- Lower half of a small robot's gearbox; holds gears, grease and motor.
- Datum: output axis and the base's mounting face, z = 0.
- Base: round mounting face, 58.6 mm across, free space round it but for posts to clear: 5 mm across at (±18, 18), 6 at (±32, 24), 8.7 at (±34, -18.5) and 11 at (±65, 17); round pilot, 11.16 mm at its root and 11 at its top, 7.8 high. Screw bosses at (18, 2), (-7, 17) and (12, -21) end at z = 5.6.
- Cover meets the case at z = 7. Screws are 2.3 mm.
- Two fixed 2 mm gear pins at (-24, 0) and (-16.9, -10.2), feet at z = 0.
- A 2 mm shaft turns at (-6, -13.7), 316 rpm.
- Gears: lowest face z = 1.9; largest radius 9.9 about the second pin, 8.9 about the shaft.
- Motor: 20.1 wide, 15.1 high, 25 long; axis along x at z = 7, front face x = -40. Front boss 6.15 across and 1.7 long. Rear boss 2.3 long; shaft stub behind it. Two terminals stand 3 down from the can at x = -63, y = 4.5 and -4.5.
- Peak tooth force 11 N. 200,000 a year.

A shaft turns in this piece, and separate bushes would mean more pieces to fit. Moulded acetal serves as wall and bearing at once: the shaft runs in a 2.2 mm bore through the floor. The two fixed pins are pressed into 1.95 mm holes.

The floor is 1.5 mm thick and the walls 1.4 mm. They follow the gears in round lobes, about 0.65 mm outside the spur teeth, which keeps the box small and the grease near them. A bore that fits the pilot with 0.1 mm of play puts the output axis in line with the base. The screws have 0.15 mm a side in their 2.6 mm holes, so the pins and the shaft can swing about that axis by up to about 0.15 mm; they keep their distances from it and from each other.

The case splits on the motor's axis, so the motor drops in from above. Its seat is 0.2 mm larger than the can. A tongue carries a stop behind the rear boss, 0.7 mm below the shaft's stub.

Three lugs, 1.4 mm thick, rest on the base's bosses, so the same screws close the box and hold it. Two pilot holes beside the motor take the cover's other screws.

CAD program (CadQuery, mm):

```python
"""Gearbox case, drawn at its height above the robot's floor: the base's mounting face, z = 0 in the brief, is z = 31.5 here."""

from math import acos, asin, atan2, cos, degrees, dist, hypot, radians, sin, tan
import cadquery as cq

WALL, THIN = 1.8, 1.4
DRAFT, FINE_DRAFT = 1.0, 0.6
PLAY, PRESS, LEAD = 0.2, 0.05, 0.3  # on the diameter of running and pressed bores; lead-in chamfers
SMALL_PILOT = 1.8
SMALL_HOLE = 2.6
SMALL_BOSS = 4.6
WELL_Z = 31.5
MOTOR_D = 20.1
MOTOR_FLAT = 15.1
MOTOR_L = 25
MOTOR_TAIL = 2.3
NOSE_SEAT = 6.25
MODULE = 0.5
PINION_TEETH, CROWN_TEETH, SECOND_TEETH, THIRD_TEETH, OUTPUT_TEETH, PULLEY_TEETH = 12, 36, 38, 34, 48, 24
PIN_D = 2
CLOSER = 0.06  # shafts stand this much closer, as the gears part by the play of their bores
BOX_FLOOR = 33
BOX_SPLIT = 38.5
GEAR_LOW = 33.4
LEVELS = (33.5, 36.7, 39.9)
OUTPUT_LOW = LEVELS[2] - 0.3
MOTOR_X, CRADLE_END, CRADLE_LOW = -40, -58, BOX_SPLIT - (MOTOR_FLAT + PLAY) / 2
BOX_SCREWS, MOTOR_SCREWS = [(18, 2), (-7, 17), (12, -21)], [(-47, -14.6), (-47, 14.6)]
SLEEVE_TOP = OUTPUT_LOW - 0.3
PILOT_D = 11


def lean(height, angle=DRAFT):
    return height * tan(radians(angle))


def polar(r, angle, about=(0, 0)):
    return (about[0] + r * cos(radians(angle)), about[1] + r * sin(radians(angle)))


def bearing(a, b):
    return degrees(atan2(b[1] - a[1], b[0] - a[0]))


def apart(teeth, mate=PINION_TEETH):
    return MODULE * (teeth + mate) / 2 - CLOSER


THIRD = polar(apart(OUTPUT_TEETH), -90 - degrees(asin(apart(PULLEY_TEETH, PULLEY_TEETH) / 2 / apart(OUTPUT_TEETH))))
TWIN = (-THIRD[0], THIRD[1])
CROWN = (-24, 0)
SPAN = dist(CROWN, THIRD)
SECOND = polar(apart(SECOND_TEETH), bearing(CROWN, THIRD) - degrees(acos((SPAN**2 + apart(SECOND_TEETH) ** 2 - apart(THIRD_TEETH) ** 2) / (2 * SPAN * apart(SECOND_TEETH)))), CROWN)


def slab(x0, x1, y0, y1, z0, z1, draft=DRAFT):
    """A block from z0 up or down to z1, narrowing by the draft."""
    block = (
        cq.Workplane("XY")
        .center((x0 + x1) / 2, (y0 + y1) / 2)
        .rect(abs(x1 - x0), abs(y1 - y0))
        .extrude(abs(z1 - z0), taper=draft)
    )
    if z1 < z0:
        block = block.mirror("XY")
    return block.translate((0, 0, z0))


def lug(length, width, at, angle):
    """A screw lug under the split."""
    return (
        cq.Workplane("XY", origin=(at[0], at[1], BOX_SPLIT - THIN))
        .slot2D(length, width, angle)
        .extrude(THIN)
    )


def flatted(d, across, x0, x1):
    """A round with two flats, along the motor's axis."""
    plane = cq.Workplane("YZ", origin=(x0, 0, BOX_SPLIT))
    flats = plane.rect(d + 1, across).extrude(x1 - x0)
    return plane.circle(d / 2).extrude(x1 - x0).intersect(flats)


def turned(points, at):
    """Revolves a section (radius, height) about upright axes."""
    solid = cq.Workplane("XZ").polyline(points).close().revolve(360, (0, 0, 0), (0, 1, 0)).val()
    return cq.Workplane("XY").pushPoints(at).eachpoint(lambda loc: solid.moved(loc))


def posts(at, d, z0, z1, draft=FINE_DRAFT):
    """Round posts or cored holes that rise or hang from z0, of diameter d at their tip z1."""
    return turned([(0, z0), (d / 2 + lean(abs(z1 - z0), draft), z0), (d / 2, z1), (0, z1)], at)


def holes(at, d, z0, z1, draft=0.0):
    """Holes of mean diameter d from their mouth z0, which has a lead-in, to z1."""
    way, taper = (1 if z1 > z0 else -1), lean(abs(z1 - z0), draft) / 2
    return turned([(0, z0), (d / 2 + taper + LEAD, z0), (d / 2 + taper, z0 + way * LEAD), (d / 2 - taper, z1), (0, z1)], at)


LOBES = [((0, 0), OUTPUT_TEETH), (THIRD, THIRD_TEETH), (SECOND, SECOND_TEETH), (CROWN, CROWN_TEETH), (TWIN, 14)]


def motor_room():
    """The motor's seat in the lower half of the gearbox."""
    nose = (
        cq.Workplane("YZ", origin=(MOTOR_X, 0, BOX_SPLIT))
        .circle(NOSE_SEAT / 2)
        .extrude(WALL + 0.5, both=True)
    )
    return (
        flatted(MOTOR_D + PLAY, MOTOR_FLAT + PLAY, MOTOR_X - MOTOR_L, MOTOR_X + 1)
        .intersect(slab(MOTOR_X - 2 * MOTOR_L, MOTOR_X + 0.09, -20, 20, BOX_SPLIT, BOX_SPLIT - 10, FINE_DRAFT))
        .union(nose)
    )


def box_half(outer, inner):
    """Walls of the lower half of the gearbox, from the split to its outer and inner face, with the motor's cradle and the screw lugs."""
    body = slab(MOTOR_X, CROWN[0], -6.4, 6.4, BOX_SPLIT, outer)
    for at, teeth in LOBES:
        body = body.union(posts([at], MODULE * (teeth + 2) + 1 + 2 * THIN, BOX_SPLIT, outer, DRAFT))
    cradle = flatted(
        MOTOR_D + PLAY + 2 * THIN, MOTOR_FLAT + PLAY + 2 * THIN, CRADLE_END, MOTOR_X + WALL
    ).intersect(slab(CRADLE_END, MOTOR_X + WALL, -20, 20, BOX_SPLIT, BOX_SPLIT - 10))
    body = body.union(cradle)
    for x, y in BOX_SCREWS:
        angle = bearing((0, 0), (x, y))
        body = body.union(lug(11, 6.4, polar(hypot(x, y) - 2.3, angle), angle))
    for x, y in MOTOR_SCREWS:
        body = body.union(lug(10, 6.4, (x, y * 0.88), 90))
    for at, teeth in LOBES:
        body = body.cut(posts([at], MODULE * (teeth + 2) + 1, BOX_SPLIT, inner, DRAFT))
    return (
        body.cut(slab(MOTOR_X + WALL, CROWN[0], -5, 5, BOX_SPLIT, inner))
        .cut(motor_room())
        .union(posts([SECOND, CROWN], 5.6, inner, GEAR_LOW - 0.3, 0))
        .cut(holes(BOX_SCREWS, SMALL_HOLE, BOX_SPLIT - THIN, BOX_SPLIT))
    )


def make_gearbox_case():
    tail = MOTOR_X - MOTOR_L - MOTOR_TAIL - 0.1
    return (
        box_half(WELL_Z, BOX_FLOOR)
        # A tongue with a stop behind the motor's rear boss; it ends under the stub of the shaft
        .union(slab(tail - THIN, CRADLE_END + 1, -2.8, 2.8, CRADLE_LOW - THIN, CRADLE_LOW, 0))
        .union(slab(tail - THIN, tail, -2.8, 2.8, CRADLE_LOW, BOX_SPLIT - PIN_D / 2 - 0.7))
        .union(posts(MOTOR_SCREWS, SMALL_BOSS, BOX_SPLIT - THIN, WELL_Z))
        .cut(holes(MOTOR_SCREWS, SMALL_PILOT, BOX_SPLIT, WELL_Z, FINE_DRAFT))
        .cut(holes([(0, 0)], PILOT_D + 2 * lean(SLEEVE_TOP - WELL_Z, FINE_DRAFT) + PLAY / 2, WELL_Z, BOX_FLOOR))
        .cut(holes([THIRD], PIN_D + PLAY, BOX_FLOOR, WELL_Z))
        .cut(holes([SECOND, CROWN], PIN_D - PRESS, GEAR_LOW - 0.3, WELL_Z))
    )


result = make_gearbox_case()
```
